- A small brushed motor drives one side of a toy robot through this gear, at 11,500 rpm and up to 2.1 mN m.
- Distances run along the shaft from the motor's front face.
- Shaft: 2 mm, knurled, 10 mm long. The gear must go on to a definite depth.
- Driven wheel: 48 teeth, module 0.5, 20° pressure angle, 25 mm across the tips. Its axis is 14.2 mm away and its teeth lie from 8.9 to 10.7 mm. It floats a little along its axis.
- Reduction: 6 to 1.
- Other wheels pass close by: one 2.6 mm from the shaft's axis, from 3.7 to 5.9 mm; another 2.8 mm from it, from 6.5 to 8.3 mm.
- A wall stands at 11.3 mm.
- Greased, indoors; 60,000 a year.

Six to one against 48 teeth means 8 teeth. A profile shift of 0.4 thickens their roots, reduces undercut and suits the 14.2 mm centre distance. The tips are then 5.3 mm across, a radius of 2.65 mm. That would strike the wheel that passes at 2.6 mm, so the teeth are full only from 8.9 mm onward. Behind them a 3.7 mm hub gives the length to grip the shaft.

The driven wheel's tips come within 14.2 − 12.5 = 1.7 mm of the axis, closer than the hub's radius of 1.85 mm. On a round hub they would catch when the wheel floats. The tooth gaps therefore run on through the hub.

The bore is 1.95 mm and blind, 4.7 mm deep. The gear is pressed on until the shaft meets the floor, which sets its place without a gauge. The closed end stops 0.35 mm short of the wall. Acetal is moulded to shape and, greased, runs well against another plastic gear.

CAD program (build123d, mm):

```python
"""Pinion."""

from functools import cache
from math import acos, atan2, cos, degrees, pi, radians, sin, tan
from build123d import *

LEAD_IN = 0.3
MODULE = 0.5
PRESSURE = radians(20)
THINNING, PINION_THINNING = 0.06, 0.02  # the backlash comes mostly off the wheels
SHIFT = 0.4
PINION_TEETH = 8
SMALL_TEETH = 10
SHAFT_D, SHAFT_OUT = 2, 10
INNER_PLATE = (21.3, 23)
WHITE_FACE = (30.2, 32)
PINION_END = WHITE_FACE[1] + 0.25
PINION_HUB = (3.7, 3.6)  # diameter and length


def polar(r, angle, about=(0, 0)):
    return about[0] + r * cos(radians(angle)), about[1] + r * sin(radians(angle))


def box(x0, x1, y0, y1, r=0):
    return [(x0, y0, r), (x1, y0, r), (x1, y1, r), (x0, y1, r)]


def outline(corners, inset=0.0, z=0.0):
    """A flat sketch through corners (x, y) or (x, y, radius), moved in by inset."""
    points = [Vector(c[0], c[1], z) for c in corners]
    hand = 1 if sum(a.cross(b).Z for a, b in zip(points, points[1:] + points[:1])) > 0 else -1
    turns = []
    for k, c in enumerate(corners):
        come, go = (points[k] - points[k - 1]).normalized(), (points[(k + 1) % len(points)] - points[k]).normalized()
        turn = atan2(come.cross(go).Z, come.dot(go)) * hand
        inward = Vector(-(come + go).Y, (come + go).X).normalized() * hand
        corner = points[k] + inward * (inset / cos(turn / 2))
        r = max(c[2] - inset * (1 if turn > 0 else -1), 0.05) if len(c) > 2 and c[2] else 0
        leg, bulge = r * tan(abs(turn) / 2), r * (1 / cos(turn / 2) - 1) * (1 if turn > 0 else -1)
        turns.append((corner - come * leg, corner + inward * bulge, corner + go * leg, r))
    edges = []
    for (start, middle, end, r), following in zip(turns, turns[1:] + turns[:1]):
        if r:
            edges.append(Edge.make_three_point_arc(start, middle, end))
        if (following[0] - end).length > 1e-6:
            edges.append(Edge.make_line(end, following[0]))
    return Face(Wire(edges))


def hole(at, d, z0, z1, draft=0.0, on=Plane.XY, lead=LEAD_IN):
    """A hole with a lead-in at its mouth z0."""
    way = 1 if z1 > z0 else -1
    profile = [(0, z0), (d / 2 + lead, z0), (d / 2, z0 + way * lead), (d / 2 - abs(z1 - z0) * tan(radians(draft)), z1), (0, z1)]
    return on * (Pos(*at) * turned(profile))


def turned(profile, angle=360):
    """A profile of (r, z) or (r, z, radius) revolved about z."""
    return Solid.revolve(Plane.XZ * outline(profile), angle, Axis.Z)


def cut(*features):
    add(list(features), mode=Mode.SUBTRACT)


def toothed(count, module, shift=0.0, z=0.0, phase=0.0, sector=None, pressure=PRESSURE, thinning=None, root_r=0.0):
    """Involute teeth, one centred on phase; sector (from, to) keeps only those between two angles; root_r rounds their roots."""
    pitch_r, thinning = module * count / 2, thinning or (PINION_THINNING if count <= SMALL_TEETH else THINNING)
    base, root = pitch_r * cos(pressure), pitch_r + module * (shift - 1.25)
    tip = pitch_r + module * (shift + (0.9 if count < SMALL_TEETH else 1))
    involute = lambda a: tan(a) - a
    half = lambda r: degrees((module * (pi / 2 + 2 * shift * tan(pressure)) - thinning) / (2 * pitch_r) + involute(pressure) - involute(acos(min(base / r, 1))))
    foot = max(base, root) if count < 20 else root
    spot = lambda r, a: Vector(*polar(r, a), z)
    middles = [phase + 360 * k / count for k in range(-count, 2 * count)]
    middles = [a for a in middles if sector[0] <= a <= sector[1]] if sector else middles[count:2 * count]
    edges = []
    for a in middles:
        flank = [root, foot, (foot + tip) / 2, tip]
        rise, fall = ([spot(r, a + side * half(r)) for r in flank] for side in (-1, 1))
        radial = foot > root + 0.02
        tooth = [Edge.make_three_point_arc(rise[radial], *rise[2:]), Edge.make_line(rise[3], fall[3]), Edge.make_three_point_arc(fall[3], fall[2], fall[radial])]
        edges += [Edge.make_line(*rise[:2]), *tooth, Edge.make_line(fall[1], fall[0])] if radial else tooth
        if sector and a == middles[-1]:
            edges.append(Edge.make_three_point_arc(fall[0], spot(root, (a + middles[0]) / 2 + 180), spot(root, middles[0] - half(root))))
        else:
            edges.append(Edge.make_line(fall[0], spot(root, a + 360 / count - half(root))))
    face = Face(Wire(edges))
    roots = [v for v in face.vertices() if Vector(v.X, v.Y).length < root + 0.01]
    return face.fillet_2d(root_r, roots) if root_r else face


def teeth(count, z0, z1, shift=0.0, module=MODULE, **more):
    extrude(toothed(count, module, shift, z0, **more), amount=z1 - z0, dir=(0, 0, 1))


O = (0, 0)


@cache
def make_pinion():
    """It is pressed on until the motor's shaft meets the floor of its bore. The tooth gaps run on through the hub, so that no shoulder meets the tips of the driven wheel, whose teeth lie at WHITE_FACE.
    z runs along the shaft, away from the motor, whose front face is at z = 21.3, INNER_PLATE[0]."""
    d, start = PINION_HUB[0], WHITE_FACE[0] - PINION_HUB[1]
    with BuildPart() as part:
        teeth(PINION_TEETH, start, PINION_END, SHIFT)
        cut(turned(box(d / 2, d, start, WHITE_FACE[0])))
        cut(hole(O, SHAFT_D - 0.05, start, INNER_PLATE[0] + SHAFT_OUT))
    return part.part


result = make_pinion()
```
